The motor of our school car needs its small gear. It drives a 60-tooth acetal gear at 5 to 1: module 0.5, 20 degrees, profile shift -0.25. The centres lie between 17.91 and 18.16 mm and are never adjusted.

With x measured from the motor's front face, the shaft is a plain ground 2 mm pin that ends at 9.4. A boss 6.15 mm across stands out to 1.6. The large gear's teeth lie from 7.0 to 8.5 and wander 0.3 mm each way. A wheel's rim passes at 11.5, with the same wander, so nothing should stick out far beyond the shaft.

Stalled, the motor gives 1.5 mN m; free, it turns at 5,750 rpm. The piece is pushed on by hand, with 150 N at most, and runs dry indoors. Yearly need: 50,000.

Sixty teeth at 5 to 1 leave 12 for the pinion. Unshifted, so few teeth would be undercut at the root, so I shift the profile by +0.25, which removes most of that and matches the partner's -0.25. The tip diameter becomes 7.25 mm and the root 4.9 mm, leaving over 1.4 mm of acetal round the bore.

Strength isn't the issue: 1.5 / 3 gives 0.5 N on a tooth. Width is there for position. At 5 mm long and flush with the shaft's end, the pinion covers x 4.4 to 9.4, so the large gear stays in mesh with 0.6 mm to spare at the end of its wander. It also clears the motor's boss and the wheel.

The bore is open at 2.05 mm on the motor side and grips at 1.94 mm over the outer 1.8 mm. It squares itself first and then needs only a short push. Moulded in acetal with teeth and bore in one mould half, it runs true and dry.

CAD program (FreeCAD, mm):

```python
"""Pinion: z runs outward along the shaft from the end toward the motor, which lies 4.4 from the motor's front face (z = x - 4.4)."""

from math import acos, asin, cos, degrees, pi, radians, sin, sqrt, tan

import FreeCAD as App
import Part
from FreeCAD import Vector

LEAD_IN = 0.3
AXLE_D = 2.0
PINION_BORE = AXLE_D - 0.06  # on the motor's ground shaft
BORE_MOUTH = AXLE_D + 0.05  # ahead of the grip it slips over the shaft and squares the piece
PINION_GRIP = 1.8
MODULE, PRESSURE_ANGLE, DEDENDUM, ROOT_FILLET = 0.5, 20.0, 1.35, 0.15
PINION_TEETH = 12
SHIFT, BACKLASH = 0.25, 0.12  # the pinion takes the shift, the gear gives it
PINION_W = 5.0


def polar(r, angle):
    return Vector(r * cos(radians(angle)), r * sin(radians(angle)), 0)


def pressed_bore(bore, depth, grip):
    """From z = 0 upward: a chamfer, the mouth, a short cone, and the length that grips."""
    mouth, start = BORE_MOUTH / 2, depth - grip
    points = [(0, 0), (mouth + LEAD_IN, 0), (mouth, LEAD_IN), (mouth, start - LEAD_IN), (bore / 2, start), (bore / 2, depth), (0, depth), (0, 0)]
    profile = Part.Face(Part.makePolygon([Vector(x, 0, z) for x, z in points]))
    return profile.revolve(Vector(0, 0, 0), Vector(0, 0, 1), 360)


def gear_outline(teeth, shift):
    """Involute teeth, one of them on +x; each wheel is thinned by half the backlash."""
    angle, pitch_r = radians(PRESSURE_ANGLE), MODULE * teeth / 2
    base_r, tip_r, root_r = pitch_r * cos(angle), pitch_r + MODULE * (1 + shift), pitch_r - MODULE * (DEDENDUM - shift)
    half = (pi / 2 + 2 * shift * tan(angle) - BACKLASH / 2 / MODULE) / teeth + tan(angle) - angle
    start = max(base_r, root_r - ROOT_FILLET / 3)
    radii = [start + (tip_r - start) * (k / 5) ** 1.5 for k in range(6)]
    flank = [polar(r, degrees(half - tan(acos(base_r / r)) + acos(base_r / r))) for r in radii]

    # the root fillet touches the root circle and the radial foot of the flank
    foot = degrees(half)
    centre_r = root_r + ROOT_FILLET
    centre_angle = foot + degrees(asin(ROOT_FILLET / centre_r))
    fillet_root = polar(root_r, centre_angle)
    fillet_mid = polar(centre_r, centre_angle) + polar(ROOT_FILLET, (centre_angle + foot - 270) / 2)
    fillet_foot = polar(sqrt(centre_r**2 - ROOT_FILLET**2), foot)

    spline = Part.BSplineCurve()
    spline.interpolate(flank)
    side = [
        Part.Arc(fillet_root, fillet_mid, fillet_foot).toShape(),
        Part.LineSegment(fillet_foot, flank[0]).toShape(),
        spline.toShape(),
    ]
    other_side = [edge.mirror(Vector(0, 0, 0), Vector(0, 1, 0)) for edge in side]
    tip = Part.Arc(Vector(flank[-1].x, -flank[-1].y, 0), Vector(tip_r, 0, 0), flank[-1]).toShape()
    pitch = 360 / teeth
    root = Part.Arc(fillet_root, polar(root_r, pitch / 2), polar(root_r, pitch - centre_angle)).toShape()
    tooth = other_side + [tip] + side[::-1] + [root]

    edges = [edge.rotated(Vector(0, 0, 0), Vector(0, 0, 1), i * pitch) for i in range(teeth) for edge in tooth]
    return Part.Face(Part.Wire(edges))


teeth, bore = gear_outline(PINION_TEETH, SHIFT), pressed_bore(PINION_BORE, PINION_W, PINION_GRIP)
pinion = teeth.extrude(Vector(0, 0, PINION_W)).cut(bore)

result = pinion
Part.show(result)
```
